On each end of a motor's stator core, the coil wire has to turn round the teeth without touching iron or cutting its enamel. This part sits on the core's end face, which is the datum.

- Core: 165 mm outside, 100 mm bore, twelve teeth 14 mm wide. The slots between them run from radius 52 to 73.5 mm, with 3.6 mm mouths to the bore.
- Slot liners of film stand 4 mm out of the core and must pass through. After winding, each slot also takes a wedge 12 mm wide at radius 52.4 to 53.4 mm, which stands 4 mm out, and a phase separator 1 mm thick, which stands 17 mm out. Both are pushed in lengthwise through this part.
- Each tooth takes 52 turns of 1.5 mm wire, needle-wound under tension between radius 53.5 and 73.2 mm. The coil builds up 5 mm at the inner end and 10 mm at radius 71 mm, then falls to 1 mm at the outer end, and must not slip off either way.
- The rotor inside is 98.5 mm across.
- Leads and other parts start 15.5 mm from the datum.
- Up to 130 °C, 220 V, flame-retardant.
- Two a motor, 6,000 a year.

Twelve saddles, a lip and a rim in one insulating piece make this a moulding. PBT with 30% glass stays stiff under wire tension at 130 °C, and the V0 grade is flame-retardant.

A 2 mm plate covers the core's end, with the slots cut through it for liners and needle. Its bore is 101 mm, so it stays behind the core's own bore. Each tooth carries a saddle about 7 mm high with edges of almost 3 mm radius, twice the wire's diameter. The round starts about where the liner ends, 4 mm out, so the wire bends only after it has left the film.

The inner lips reach 13 mm, just above the 12 mm to which the coil builds there. The outer rim is 14 mm high, to stay under the leads, and 155 mm across. The coil's highest turns, 17 mm up, stand 3 mm above it, but at least 4 mm inward of it: a turn that slips drops into the gap before the rim and is held there. Lips, rim and saddles are each about 1.8 mm thick: the saddles are cored from the flat back, which avoids sinks in their tops. Where their ends run into lip and rim, the wall is about 3 mm thick and may sink a little, on faces that touch nothing. Lips, rim and saddles have about 1° of draft.

CAD program (build123d, mm):

```python
"""End frame. Insulates the core's end; on each tooth a saddle carries the end turns between a lip and the rim."""

import math
from build123d import *

DRAFT = 1
CORE_DRAFT = 2
STATOR_BORE = 100
TEETH, TOOTH_W, SLOT_FLOOR, TIP_AT, SLOT_OPENING, SLOT_R = 12, 14, 73.5, 52, 3.6, 0.8
FRAME_T, FRAME_D, FRAME_BORE, FRAME_WALL, FRAME_H = 2, 155, 101, 1.8, 14
LINER_OVER = 4
SADDLE_R = 3  # the wire turns over a round saddle on each end of its tooth
SADDLE_H = LINER_OVER + SADDLE_R
COIL_FROM = 53.5


def lean(depth, angle=CORE_DRAFT):
    """How far a drafted wall moves sideways over that depth."""
    return depth * math.tan(math.radians(angle))


def turned(profile):
    """A solid of revolution about z from corners (r, z) or (r, z, fillet radius)."""
    with BuildPart() as part:
        with BuildSketch(Plane.XZ) as section:
            Polygon(*[p[:2] for p in profile], align=None)
            for r, z, radius in (p for p in profile if len(p) == 3):
                fillet(section.vertices().sort_by_distance((r, z, 0))[0], radius)
        revolve(section.sketch, Axis.Z)
    return part.part


HALF_PITCH = math.radians(180 / TEETH)


def slot_half_width(y):
    """The teeth have parallel flanks, so the slot between them widens outward."""
    return y * math.tan(HALF_PITCH) - TOOTH_W / 2 / math.cos(HALF_PITCH)


def slot_corners():
    """One slot about the y axis, from its mouth round and back: (x, y) or (x, y, radius)."""
    side = [(SLOT_OPENING / 2, STATOR_BORE / 2 - 2), (SLOT_OPENING / 2, TIP_AT), (slot_half_width(TIP_AT), TIP_AT, SLOT_R),
            (slot_half_width(SLOT_FLOOR), SLOT_FLOOR, SLOT_R)]
    return [*side, *[(-p[0], *p[1:]) for p in reversed(side)]]


def rounded_polygon(corners):
    with BuildSketch() as shape:
        Polygon(*[p[:2] for p in corners], align=None)
        for x, y, radius in (p for p in corners if len(p) == 3):
            fillet(shape.vertices().sort_by_distance((x, y, 0))[0], radius)
    return shape.sketch


def saddle(inset=0):
    """The arch on the end of the tooth on the y axis, drawn in by the inset; an inset of a wall's thickness gives the hollow under it."""
    half, top, start, end = TOOTH_W / 2 - inset, SADDLE_H - inset, COIL_FROM - FRAME_WALL / 2 + inset, (FRAME_D - FRAME_WALL) / 2 - 0.5 - inset
    with BuildPart() as arch:
        with BuildSketch():
            with Locations((0, (start + end) / 2)):
                Rectangle(2 * half, end - start)
        extrude(amount=top, taper=DRAFT)
        fillet(arch.edges().group_by(Axis.Z)[-1].sort_by(SortBy.LENGTH)[-2:], SADDLE_R - inset)
    return arch.part


rim = FRAME_D / 2
with BuildPart() as frame:
    add(turned([(FRAME_BORE / 2, 0), (rim, 0), (rim - lean(FRAME_H, DRAFT), FRAME_H), (rim - FRAME_WALL, FRAME_H),
                (rim - FRAME_WALL - lean(FRAME_H, DRAFT), FRAME_T, 0.5), (FRAME_BORE / 2, FRAME_T)]))
    with BuildSketch(Plane.XY.offset(FRAME_T)):
        with PolarLocations(COIL_FROM - 0.2 - FRAME_WALL / 2, TEETH):
            RectangleRounded(FRAME_WALL + 0.2, TOOTH_W - 1, 0.6)
    extrude(amount=FRAME_H - FRAME_T - 1, taper=DRAFT)
    with BuildSketch():
        with PolarLocations(0, TEETH, 180 / TEETH):
            add(rounded_polygon(slot_corners()))
    extrude(amount=FRAME_T, mode=Mode.SUBTRACT)
    with PolarLocations(0, TEETH):
        add(saddle(0.1))
        add(saddle(FRAME_WALL), mode=Mode.SUBTRACT)

result = frame.part
```
